People will plug a cable into the shuttle of a wafer stage by hand. The socket sits at a thin sheet-metal box, which must not take the push and pull of the plug, so design a mount that passes them to the plate below.

The datum is the midpoint between two M3 holes in that plate, 15 mm apart and parallel to the box's wall. They are countersunk from below, and their screws stand 6 mm out of the plate. The wall's inner face is 4.5 mm from the datum. Its opening is 15 mm wide and 21.5 mm high; the box is 30 mm high inside.

The socket has an M12 × 1 thread 8 mm long, behind a 14 mm collar that sits in the opening. Its axis is 14 mm above the plate, over the datum. Indoor clean-room use, 100 a year.

A plain upright block is enough: it takes the socket's thread and stands on the plate, free of the box. I mill it from 6061-T6, 8 mm thick, 22 mm wide and 24 mm high.

The 8 mm thickness uses the whole of the socket's thread. It also leaves 0.5 mm between block and wall, so a pull on the plug goes into the plate and not into the sheet; a push only bears away from the wall. Round the M12 thread there is 5 mm of metal at each side and 4 mm on top.

Two M3 threads in the bottom, 15 mm apart, take the screws from under the plate. They are 7 mm deep for screws that enter 6 mm, twice the thread's diameter. Their drilled holes end 7.8 mm up, below the lowest point of the socket's bore at 8 mm, so the two cannot meet.

CAD program (build123d, mm):

```python
"""Socket block."""

from build123d import *

def grid(xs, ys):
    return [(x, y) for x in xs for y in ys]


def both(size, middle=0):
    return (middle - size, middle + size)


PITCH = {1.6: 0.35, 2: 0.4, 2.5: 0.45, 3: 0.5, 4: 0.7, 5: 0.8, 6: 1, 12: 1, 16: 1, 35: 1}
PORT_Z = 14
PORT_THREAD = 12
PORT_T, PORT_W, PORT_H, PORT_SCREWS = 8, 22, 24, grid([0], both(7.5))


def facing(way, level, points):
    """Places on the face that looks along way ("+x" to "-z"); the points give the other two axes."""
    k, sign = "xyz".index(way[1]), int(way[0] + "1")
    return [Plane((*p[:k], level, *p[k:2]), z_dir=[sign * (n == k) for n in range(3)]).location for p in points]


UP, DOWN = (Align.CENTER, Align.CENTER, Align.MIN), (Align.CENTER, Align.CENTER, Align.MAX)


def sunk(d, depth):
    Cylinder(d / 2, depth, align=DOWN, mode=Mode.SUBTRACT)


def tapped(d, depth):
    """A blind thread and its tap drill."""
    sunk(d, depth)
    sunk(d - PITCH[d], depth + 1.6 * PITCH[d])


with BuildPart() as block:
    Box(PORT_T, PORT_W, PORT_H, align=UP)
    with Locations(facing("-x", 0, [(0, PORT_Z)])):
        Hole(PORT_THREAD / 2)
    with Locations(facing("-z", 0, PORT_SCREWS)):
        tapped(3, 7)

result = block.part
```
